- The lower beam of a boom carriage, which also houses the lift gearmotor.
- Datum: middle of the length, underside, and the face of the carriage's 710 mm wide main plate, to which the part is welded.
- End plates 920 mm apart close it and carry rollers. One is pushed down with up to 12.3 kN.
- Overhead runs a boom, its underside 200 mm up. A V-shaped way hangs from it to 168 mm, 100 mm from the main plate.
- Gearmotor: bolted against the main plate side, from x -251 to 139, 8 to 163 mm up and 170 mm deep. It must come out to the front without lifting the boom.
- Its shaft passes at x 74, 73 mm up, in a 90 mm seat. Four M10 screws at x 22 and 126, 37 and 149 mm up.
- An 11 mm motor cable passes at x -322, 78 mm up, in a gland 22 mm across.
- Two cable clips hang under the floor, each on an M5 screw, at x -220 and 220, 59 mm from the main plate.
- A removable cover closes the front.
- 24 a year.

Rollers at both ends and a motor between them ask for a hollow beam that is open on top, where the boom's way dips in. I fold a channel from 6 mm S235, 200 mm wide, which leaves 188 mm inside for a drive 170 deep.

The front leg is 190 mm high and ends 10 mm under the boom. The rear leg, welded to the main plate, is only 160, so that it clears the ram of the press brake.

The drive leaves through a window in the front, 460 mm long and 166 high. That gives it 3 mm at the top, 16 at the gearbox end and 54 at the fan. A 24 mm strip of the leg stays above the window and keeps the edge in one piece. The cut runs 20 mm into the floor, so the drive slides out over no lip. Hands meet the edges of the window and of the front leg's top when the drive comes out, and the laser leaves them sharp: they are broken by 0.3 mm on both faces, before the channel is folded.

The shaft hole is 94 mm, wider than the seat behind it, so only the main plate centres the drive. Five M5 threads hold the cover.

The part in build123d (millimetres):

```python
"""Lower housing. The lift gearmotor lies in it, bolted through its rear leg to the carriage's main plate.

The origin is midway between the legs, on the underside; the main plate's face is y = 100.
"""

from types import SimpleNamespace
from build123d import *

CLEAR = {4: 4.5, 5: 5.5, 6: 6.6, 8: 9, 10: 11, 12: 13.5, 16: 17.5}
EDGE_BREAK = 0.3  # chamfer on the long laser-cut edges that a hand meets
SHORT_LEG = 160  # the rear leg clears the ram of the press brake
LARGE = SimpleNamespace(half=65, over=90, centres=56, offset=20, mid=75, thick=110, stage=110, flange=120, spigot=70, circle=100, bolt=10,
                        bore=40, hollow=55, long=135, motor=123, fins=130, cowl=85, box=95, box_turn=0, clutch=0,
                        through=[(x, y) for x in (-52, 52) for y in (-36, 76)])  # IEC 63 brake motor
BOOM_Y = -320
BOOM_Z = 2205
SADDLE_H = 650
SADDLE_BOTTOM = BOOM_Z - SADDLE_H / 2
CABLE_HOLE = 24
HOUSING_L = 920
HOUSING_W = 200
HOUSING_H = 190
HOUSING_T = 6
HOUSING_R = 8
WINDOW_X, WINDOW_H, WINDOW_SILL = (-305, 155), 166, 20  # the lift drive comes out through it
COVER_SCREWS = [*[(x, z) for x in (-420, 420) for z in (45, 178)], (0, 178)]
LIFT_X = 74
LIFT_Z = 1953
LIFT_SHAFT_HOLE = 90
JUNCTION_Z = 1958
LIFT_CABLE_X = -322
CLIP_REACH = 16
LEAD_CLIP_X, LEAD_CLIP_Y = 220, -295  # cable clips under the floor
X, Y, Z = Vector(1, 0, 0), Vector(0, 1, 0), Vector(0, 0, 1)
DOWN = (Align.CENTER, Align.CENTER, Align.MAX)
SIDES = (-1, 1)


def at(origin, z=Z, x=None):
    """A place: the piece's origin, and the ways that its z and x point."""
    return Plane(origin, x_dir=x, z_dir=z).location


def drill(d, depth, places):
    """Holes in the open part, each down the -z of its place."""
    with Locations(*places):
        Cylinder(d / 2, depth, align=DOWN, mode=Mode.SUBTRACT)


def slab(xs, ys, zs, mode=Mode.ADD):
    """A box in the open part, between two values on each axis."""
    with Locations((xs[0], ys[0], zs[0])):
        Box(xs[1] - xs[0], ys[1] - ys[0], zs[1] - zs[0], align=Align.MIN, mode=mode)


def channel_section(w, h, t, r):
    """A folded channel across x: its back lies on z = 0 and its legs point up."""
    with BuildSketch(Plane.YZ) as section:
        with Locations((0, h)):
            RectangleRounded(w, 2 * h, r + t)
            RectangleRounded(w - 2 * t, 2 * (h - t), r, mode=Mode.SUBTRACT)
        Rectangle(w, h, align=(Align.CENTER, Align.MIN), mode=Mode.INTERSECT)
    return section.sketch


def pair(place, apart):
    """Two places on the x of a place."""
    return [place * Pos(side * apart / 2, 0, 0) for side in SIDES]


FLIP = Rot(180, 0, 0)


def housing_channel():
    with BuildPart() as housing:
        extrude(channel_section(HOUSING_W, HOUSING_H, HOUSING_T, HOUSING_R), HOUSING_L / 2, both=True)
        slab((-HOUSING_L / 2, HOUSING_L / 2), (0, HOUSING_W / 2), (SHORT_LEG, HOUSING_H), Mode.SUBTRACT)
    return housing.part


with BuildPart() as housing:
    add(housing_channel())
    slab(WINDOW_X, (-HOUSING_W / 2, WINDOW_SILL - HOUSING_W / 2), (0, WINDOW_H), Mode.SUBTRACT)
    # The rim of the window and the top of the front leg are broken on both faces of the sheet.
    long, sill = housing.edges().filter_by(Axis.X), WINDOW_SILL - HOUSING_W / 2
    sides = [edge for face in housing.faces().filter_by(Plane.YZ).sort_by(Axis.X)[1:-1]
             for edge in face.edges().sort_by(Axis.Z)[:-1].sort_by(Axis.Y)[:-1]]  # without the two edges that cross the sheet
    chamfer([*long.filter_by_position(Axis.Z, WINDOW_H - 1, HOUSING_H + 1), *long.filter_by_position(Axis.Y, sill - 1, sill + 1), *sides], EDGE_BREAK)
    shaft = at((LIFT_X, HOUSING_W / 2, LIFT_Z - SADDLE_BOTTOM), Y, -X)
    drill(LIFT_SHAFT_HOLE + 4, HOUSING_T, [shaft])
    drill(CLEAR[LARGE.bolt], HOUSING_T, [shaft * Pos(*spot) for spot in LARGE.through])
    drill(CABLE_HOLE, HOUSING_T, [at((LIFT_CABLE_X, HOUSING_W / 2, JUNCTION_Z - SADDLE_BOTTOM), Y)])
    drill(5, HOUSING_T, [at((x, -HOUSING_W / 2, z), -Y) for x, z in COVER_SCREWS] + pair(Pos(0, LEAD_CLIP_Y + CLIP_REACH - BOOM_Y) * FLIP, 2 * LEAD_CLIP_X))

result = housing.part
```
